- Leads liquid R32 from the condenser's last tube to a strainer.
- Datum: the centre of the condenser tube's mouth. This is a socket of 7.1 mm bore, 6 mm deep.
- The strainer's socket has the same bore and is 7 mm deep. Its axis is at right angles to the tube's and at the same height, 20 mm out from the mouth; its own mouth lies 23.4 mm to the side.
- Both joints are brazed by torch.
- The pan's wall is 29 mm out from the mouth.
- Design pressure 50 bar; about 50 °C in use.
- It helps to carry the strainer and a pressure switch, 37 g together.
- Spray from the condensate sump reaches it.
- 300 a year.

Both sockets lie at one height with their axes square to each other, so a single 90° bend joins them. I use 7 mm soft copper tube, which fills the sockets with 0.05 mm all round for the braze, and it withstands the spray without a coating.

The bend radius is 14 mm, twice the diameter. It leaves 6 mm of straight tube outside the condenser's socket and 9 mm outside the strainer's, so neither joint sits on the curve and the torch gets round both. The ends go 6 mm into their sockets.

The wall is 0.6 mm. On the outside of the bend it stretches by 3.5/14 = 25% and thins to 0.48 mm. At 50 bar the stress there is 5 x 6.52/(2 x 0.48) = 34 MPa, about a sixth of soft copper's strength.

The tube's outside stays 5.5 mm clear of the pan's wall.

The part in FreeCAD (millimetres):

```python
"""Liquid line.

The datum, the centre of the condenser tube's mouth, is at (393.35, 190, 196); y points out of the mouth, and z up.
"""

import math
import FreeCAD as App
import Part
from FreeCAD import Vector

TUBE_D = 7
TUBE_PITCH, ROW_PITCH = 21, 12.7
TUBE_Z = 196
HIGH_TUBE_Z = TUBE_Z + TUBE_PITCH / 2
COIL_Y = -195
CONDENSER_X = 387
CONDENSER_LENGTH = 375
CONDENSER_END = COIL_Y + CONDENSER_LENGTH
CONDENSER_ROWS = ((CONDENSER_X + ROW_PITCH / 2, TUBE_Z), (CONDENSER_X + 1.5 * ROW_PITCH, HIGH_TUBE_Z))  # lowest tube of each row
TUBE_OUT, SOCKET = 10, 6  # a tube's end beyond the fins; the lap of a brazed joint
LINE_D = TUBE_D
LINE_WALL = 0.6
LINE_Y = 210
STRAINER_X = 370


def setback(radius, into, out):
    """From a corner to where its bend begins."""
    return radius * math.tan(into.getAngle(out) / 2)


def route(corners, radius=None):
    """Centre line of a bent tube; without a radius, each bend is as wide as its neighbours allow."""
    corners, edges = [Vector(*corner) for corner in corners], []
    last = corners[0]
    for before, corner, after in zip(corners, corners[1:], corners[2:]):
        into, out = (corner - before).normalize(), (after - corner).normalize()
        reach = setback(radius, into, out) if radius else min((corner - before).Length, (after - corner).Length) / 2 - 0.5
        start = corner - into * reach
        if (start - last).Length > 0.001:
            edges.append(Part.LineSegment(last, start).toShape())
        last = corner + out * reach
        middle = corner + (out - into).normalize() * (reach * math.tan(into.getAngle(out) / 4))
        edges.append(Part.Arc(start, middle, last).toShape())
    return Part.Wire([*edges, Part.LineSegment(last, corners[-1]).toShape()])


def liquid_path():
    x, z = CONDENSER_ROWS[0]
    return route([(x, CONDENSER_END + TUBE_OUT - SOCKET, z), (x, LINE_Y, z), (STRAINER_X - SOCKET, LINE_Y, z)], 2 * LINE_D)


def rod(path, radius):
    """Solid round bar along a path."""
    first = path.Edges[0]
    start, along = first.valueAt(first.FirstParameter), first.tangentAt(first.FirstParameter)
    profile = Part.Wire(Part.makeCircle(radius, start, along))
    return path.makePipeShell([profile], True, False)


path = liquid_path()
d = LINE_D
wall = LINE_WALL

line = rod(path, d / 2).cut(rod(path, d / 2 - wall))

result = line
Part.show(result)
```
